Two cables enter a robot's arm house through an opening in its front, and split behind it into leads for the motors. The part closes that opening and holds both the cable entries and the splitter. Positions are across and up from the opening's centre, in mm.

- Opening: 54 wide, 56 high.
- Machined face round it: from −48 to 48 across, −36 to 39 up.
- M5 threads in that face at −37 and 37 across, −27 and 28 up.
- Two M20 x 1.5 cable glands, 24 across flats with 6 mm of thread, at (−13, −12) and (13, 10).
- Splitter: a potted block 46 x 44 x 15, inside the opening, with M4 x 20 screws through it at (−15, 13) and (15, −15).
- The cables tug as the arm moves. Dust and spatter must stay out.
- Yearly need: 400.

The lid needs real threads for two glands and for the splitter's screws, so it is a block rather than a sheet. I mill it from 6061-T6, tumble it and paint it. The outline is 90 x 71 mm, which stays on the machined face.

It is 16 mm thick. A 5 mm pocket on the inside, the size of the opening, seats the splitter and leaves 11 mm of wall. That is more than the glands' 6 mm of thread, and it lets the M4 threads be blind, 7 mm deep, so they make no leak.

The glands stand 34 mm apart on a diagonal. Their hexagons are 27.7 mm over the corners, so about 6 mm stays free between them for a spanner.

Four M5 screws go through the full thickness outside the pocket. The flat rim round the pocket takes sealant.

CAD program (build123d, mm):

```python
"""Gland lid. x runs across and y up, with the opening's centre at (-35, -74); the rim lies on z = 0 and the glands go in from +z."""

import math
from typing import NamedTuple
from build123d import *

PITCH = {3: 0.5, 4: 0.7, 5: 0.8, 6: 1, 8: 1.25, 10: 1.5, 12: 1.75, 16: 2, 20: 2.5}
CLEARANCE = {3: 3.4, 4: 4.5, 5: 5.5, 6: 6.6, 8: 9, 10: 11, 12: 13.5, 16: 18}


def sign(way):
    return 1 if way[0] == "+" else -1


def across(axis, level=0, a=0, b=0):
    """The plane square to an axis."""
    origin = {"X": (level, a, b), "Y": (a, level, b), "Z": (a, b, level)}[axis]
    plane = {"X": Plane.YZ, "Y": Plane.XZ, "Z": Plane.XY}[axis]
    return Plane(origin, plane.x_dir, plane.z_dir)


def at(way, level=0, a=0, b=0):
    """A place whose z points that way."""
    plane = across(way[1], level, a, b)
    return Location(Plane(plane.origin, plane.x_dir, [sign(way) * (k == way[1]) for k in "XYZ"]))


def grid(first, second):
    return [(a, b) for a in first for b in second]


class Hub(NamedTuple):
    a: float
    b: float
    r: float


def box(a0, a1, b0, b1, r=0):
    return [(a0, b0, r), (a1, b0, r), (a1, b1, r), (a0, b1, r)]


class Cut(NamedTuple):
    """A milled face, pocket or bore. width: how far in from the outline the metal reaches, if not all the way."""
    name: str
    way: str
    top: float
    floor: float
    corners: list
    width: float = 0
    fit: bool = False
    lead: float = 0


class Holes(NamedTuple):
    """Equal holes. kind: drill, flat (a counterbore), ream or tap; a blind one ends in the drill's point."""
    name: str
    way: str
    level: float
    spots: list
    d: float
    depth: float
    kind: str = "drill"
    through: bool = True
    fine: float = 0

    @property
    def pitch(self):
        return self.fine or PITCH[self.d]

    @property
    def pilot(self):
        """Diameter and full depth of the drilled hole."""
        if self.kind == "tap":
            return self.d - self.pitch, self.depth + 2 * self.pitch
        return (self.d - 0.2, self.depth + 1) if self.kind == "ream" else (self.d, self.depth)


class Screws(NamedTuple):
    """Equal screws whose heads bear at a level, and whose threads begin after the grip."""
    d: int
    length: int
    way: str
    level: float
    spots: list
    grip: float
    norm: str = "ISO4762"

    def clear(self, start=0, depth=None):
        return Holes(f"M{self.d} clearance", self.way, self.level - sign(self.way) * start, self.spots, CLEARANCE[self.d], depth or self.grip - start)

    def tapped(self, wall=None):
        depth = wall or math.ceil(self.length - self.grip + 2 * PITCH[self.d])
        return Holes(f"M{self.d} threads", self.way, self.level - sign(self.way) * self.grip, self.spots, self.d, depth, "tap", bool(wall))

    def sunk(self, d, depth):
        return Holes(f"M{self.d} seats", self.way, self.level + sign(self.way) * depth, self.spots, d, depth, "flat", False)

    def seen(self, way, level, spots=None):
        """The same screws in another piece's coordinates."""
        return self._replace(way=way, level=level, spots=spots or self.spots)


CHIN_FACE = 119
CHIN_MOUTH = box(-62, -8, -102, -46, 8)
GLAND_LID_OUTLINE, GLAND_LID_HEIGHT = box(-80, 10, -109, -38, 7), 16
LID_GLANDS = [(-48, -86), (-22, -64)]
LID_SCREWS = Screws(5, 25, "+X", CHIN_FACE + GLAND_LID_HEIGHT, grid((-72, 2), (-101, -46)), GLAND_LID_HEIGHT)
LID_RECESS = 5
JUNCTION_HEIGHT = 15
JUNCTION_SEAT = CHIN_FACE + LID_RECESS
JUNCTION_SCREWS = Screws(4, 20, "-X", JUNCTION_SEAT - JUNCTION_HEIGHT, [(-50, -61), (-20, -89)], JUNCTION_HEIGHT)
GLAND_LID_CUTS = [Cut("junction seat", "-Z", 0, LID_RECESS, CHIN_MOUTH)]
GLAND_LID_HOLES = [LID_SCREWS.seen("+Z", GLAND_LID_HEIGHT).clear(), Holes("gland threads", "+Z", GLAND_LID_HEIGHT, LID_GLANDS, 20, GLAND_LID_HEIGHT - LID_RECESS, "tap", fine=1.5),
                   JUNCTION_SCREWS.seen("-Z", LID_RECESS - JUNCTION_HEIGHT).tapped()]


def arcs(corners, inset=0):
    """An outline, anticlockwise, as (start, middle, end, centre, radius) of each corner; hollow corners have a negative radius."""
    pairs = list(zip(corners, corners[1:] + corners[:1]))
    if sum(p[0] * q[1] - q[0] * p[1] for p, q in pairs) < -1e-6:
        return arcs(corners[::-1], inset)
    headings = []
    for p, q in pairs:
        step = (p.r if isinstance(p, Hub) else 0) - (q.r if isinstance(q, Hub) else 0)
        headings.append(math.atan2(q[1] - p[1], q[0] - p[0]) + math.asin(step / math.dist(p[:2], q[:2])))
    found = []
    for k, corner in enumerate(corners):
        before = headings[k - 1]
        turn = (headings[k] - before) % math.tau
        if not isinstance(corner, Hub) and turn > math.pi:
            turn -= math.tau
        normals = [Vector(math.sin(before + turn * f), -math.cos(before + turn * f)) for f in (0, 0.5, 1)]
        if isinstance(corner, Hub):
            centre, radius = Vector(*corner[:2]), corner.r - inset
        else:
            side = math.copysign(1, turn)
            radius = side * max(corner[2] - side * inset, 0.5) if any(corner[2:]) else 0
            centre = Vector(*corner[:2]) - normals[1] * ((inset + radius) / math.cos(turn / 2))
        found.append((*(centre + n * radius for n in normals), centre, radius))
    return found


def outline(corners, inset=0):
    """The face inside an outline."""
    if len(corners) == 1:
        return Face(Wire.make_circle(corners[0].r - inset, Plane((*corners[0][:2], 0))))
    rounds, edges = arcs(corners, inset), []
    for (start, middle, end, _, radius), following in zip(rounds, rounds[1:] + rounds[:1]):
        if radius:
            edges.append(Edge.make_three_point_arc(start, middle, end))
        edges.append(Edge.make_line(end, following[0]))
    return Face(Wire(edges))


def prism(axis, corners, start, end, mode=Mode.ADD, inset=0):
    return extrude(across(axis, min(start, end)) * outline(corners, inset), abs(end - start), dir=[k == axis for k in "XYZ"], mode=mode)


def turned(axis, profile, a=0, b=0, mode=Mode.ADD):
    """Revolves an outline of (radius, level)."""
    place = Plane(at("+" + axis, 0, a, b))
    return revolve(place.location * (Plane.XZ * outline(profile)), Axis(place.origin, place.z_dir), mode=mode)


def milled(cuts):
    tools = []
    for cut in cuts:
        if cut.top != cut.floor:
            tools.append(prism(cut.way[1], cut.corners, cut.top, cut.floor, Mode.PRIVATE))
        if cut.lead:
            a, b, r = cut.corners[0]
            below = cut.top - sign(cut.way) * cut.lead
            tools.append(turned(cut.way[1], [(0, cut.top), (r + cut.lead, cut.top), (r, below), (0, below)], a, b, Mode.PRIVATE))
    if tools:
        add(tools, mode=Mode.SUBTRACT)


def drilled(patterns, places=(Location(),)):
    tools = []
    for holes in patterns:
        pilot, deep = holes.pilot
        profile = [(0, 0), (holes.d / 2, 0), (holes.d / 2, -holes.depth)]
        if holes.through or holes.kind == "flat":
            profile.append((0, -holes.depth))
        else:
            profile += [(pilot / 2, -holes.depth), (pilot / 2, -deep)] * (deep > holes.depth) + [(0, -deep - pilot / 2 * math.tan(math.radians(20)))]
        hole = turned("Z", profile, mode=Mode.PRIVATE)
        tools += [place * at(holes.way, holes.level, *spot) * hole for place, spot in grid(places, holes.spots)]
    if tools:
        add(tools, mode=Mode.SUBTRACT)


axis = "Z"
corners = GLAND_LID_OUTLINE
start = 0
end = GLAND_LID_HEIGHT
cuts = GLAND_LID_CUTS
holes = GLAND_LID_HOLES
inset = 0

with BuildPart() as piece:
    prism(axis, corners, start, end, inset=inset)
    milled(cuts)
    drilled(holes)

result = piece.part
```
